This tray carries six upright boxes, each 220 mm deep and up to 2.5 kg, on the face of a robot's column, where four M6 threads lie 280 mm apart in two rows, the upper 115 mm above the lower; the boxes stand 34 mm below the lower row. Seven 8 mm dividers at 51 mm pitch each take an M3 screw from below, 204 mm out from the column, and a tab 30 mm high through the back, centred 75 mm above the lower row. A cheek on each side takes one M3 screw through the back, 203 mm from the middle and 167 mm above that row, and one from below, 174 mm from the middle and 219 mm out; the cheeks' recesses leave the tray 316 mm of width up to 144 mm above that row and 188 mm out; stops reach 0.17 g, boxes slide from 0.28 g, and 200 trays are needed a year.

Six boxes weigh 147 N and act about 113 mm out from the column, so the corner between back and floor sees 17 N m. In 3 mm sheet, 316 mm wide, that is 17,000 / 474 = 36 MPa, which 5052-H32 bears easily. It also folds at a 4 mm inner radius without cracking, so back and floor are one piece.

The floor reaches 253 mm out, past the boxes. It has no front lip, since they don't slide at 0.17 g.

The back widens to 416 mm at the top, and the floor to 360 mm at the front, to reach the cheeks' screws. Five closed slots of 8.4 x 30.4 mm take the inner dividers' tabs with 0.4 mm of play before coating; the outer two run out to the edge. The M3 holes are countersunk on the outside, so that the back lies flat on the column.

The model, in OpenSCAD:

```openscad
// Tray. The column's face lies at x = -106 and looks toward -x; its middle is y = 0, its lower row of threads z = 775.

$fn = 96;
eps = 0.01;

SIDES = [-1, 1];
CLEAR_3 = 3.4;
CLEAR_6 = 6.6;
SUNK_HEAD = 2.24;  // ISO 10642: head diameter over thread diameter
COLUMN_X = 106;
POST_Y = 140;
RACK_SCREW_Z = [775, 890];
RACK_AT = 738;
RACK_TOP = 966;
RACK_Y = 212;
TRAY = 3;
TRAY_Y = 158;
TRAY_FRONT = 359;
CHEEK_WALL = 3;
CHEEK_SOLE_Y = 180;
WINDOW_TOP = 915;
WINDOW_TOE = 290;
CHEEK_BACK_SCREW = [203, 942];
CHEEK_FOOT_SCREW = [325, 174];
DIVIDERS = 7;
DIVIDER_PITCH = 51;
DIVIDER = 8;
DIVIDER_TAB = 30;
DIVIDER_TAB_Z = 850;
DIVIDER_SCREW_X = 310;
TAB_PLAY = 0.4;  // of a divider's tab in its slot, before the tray is coated

DIVIDER_YS = [for (k = [0 : DIVIDERS - 1]) (k - (DIVIDERS - 1) / 2) * DIVIDER_PITCH];
TRAY_BACK = -COLUMN_X - TRAY;
BEND = TRAY + 1;  // inner radius of the fold

ear = RACK_Y - CHEEK_WALL - 1;
top = RACK_TOP - CHEEK_WALL - 2;
half = (DIVIDER + TAB_PLAY) / 2;
heights = [for (s = SIDES) DIVIDER_TAB_Z + s * (DIVIDER_TAB + TAB_PLAY) / 2];

// A block between the limits x, y and z.
module block(x, y, z) {
    translate([min(x), min(y), min(z)])
        cube([max(x) - min(x), max(y) - min(y), max(z) - min(z)]);
}

// The cutters go down from the origin, the mouth of the hole.
module drilled(diameter, depth) {
    translate([0, 0, -depth - eps])
        cylinder(d = diameter, h = depth + 2 * eps);
}

module countersunk(size, clear, depth) {
    head = SUNK_HEAD * size;
    rotate_extrude()
        polygon([
            [0, eps],
            [head / 2 + eps, eps],
            [clear / 2, -(head - clear) / 2],
            [clear / 2, -depth - eps],
            [0, -depth - eps]
        ]);
}

// The fold's quarter circle, from the floor up to the back.
function fold(radius) = [
    for (k = [0 : 24])
        [TRAY_BACK - BEND + radius * cos(270 + k * 3.75),
         RACK_AT + TRAY + BEND + radius * sin(270 + k * 3.75)]
];

module sheet() {
    inner = fold(BEND);
    // back and floor, folded from one strip
    rotate([90, 0, 0])
        linear_extrude(2 * TRAY_Y, center = true)
            polygon(concat(
                [[-TRAY_FRONT, RACK_AT]],
                fold(BEND + TRAY),
                [[-COLUMN_X, top], [TRAY_BACK, top]],
                [for (k = [len(inner) - 1 : -1 : 0]) inner[k]],
                [[-TRAY_FRONT, RACK_AT + TRAY]]
            ));
    // ears above the cheeks' windows
    block([TRAY_BACK, -COLUMN_X], [-ear, ear], [WINDOW_TOP + 12, top]);
    // toes in front of the windows
    block([-TRAY_FRONT, -WINDOW_TOE - 12], [-CHEEK_SOLE_Y, CHEEK_SOLE_Y], [RACK_AT, RACK_AT + TRAY]);
}

module face_screws() {
    for (z = RACK_SCREW_Z, s = SIDES)
        translate([TRAY_BACK, s * POST_Y, z])
            rotate([0, -90, 0])
                drilled(CLEAR_6, TRAY);
}

module divider_screws() {
    for (y = DIVIDER_YS)
        translate([-DIVIDER_SCREW_X, y, RACK_AT])
            rotate([180, 0, 0])
                countersunk(3, CLEAR_3, TRAY);
}

// From behind and from below, on the tray's outside.
module cheek_screws(side) {
    translate([-COLUMN_X, side * CHEEK_BACK_SCREW[0], CHEEK_BACK_SCREW[1]])
        rotate([0, 90, 0])
            countersunk(3, CLEAR_3, TRAY);
    translate([-CHEEK_FOOT_SCREW[0], side * CHEEK_FOOT_SCREW[1], RACK_AT])
        rotate([180, 0, 0])
            countersunk(3, CLEAR_3, TRAY);
}

module divider_slots() {
    through = [TRAY_BACK - eps, -COLUMN_X + eps];
    for (k = [1 : DIVIDERS - 2])
        block(through, [DIVIDER_YS[k] - half, DIVIDER_YS[k] + half], heights);
    for (s = SIDES)  // the outer slots are open
        block(through, [s * (DIVIDER_YS[DIVIDERS - 1] - half), s * (TRAY_Y + eps)], heights);
}

difference() {
    sheet();
    face_screws();
    divider_screws();
    for (s = SIDES)
        cheek_screws(s);
    divider_slots();
}
```
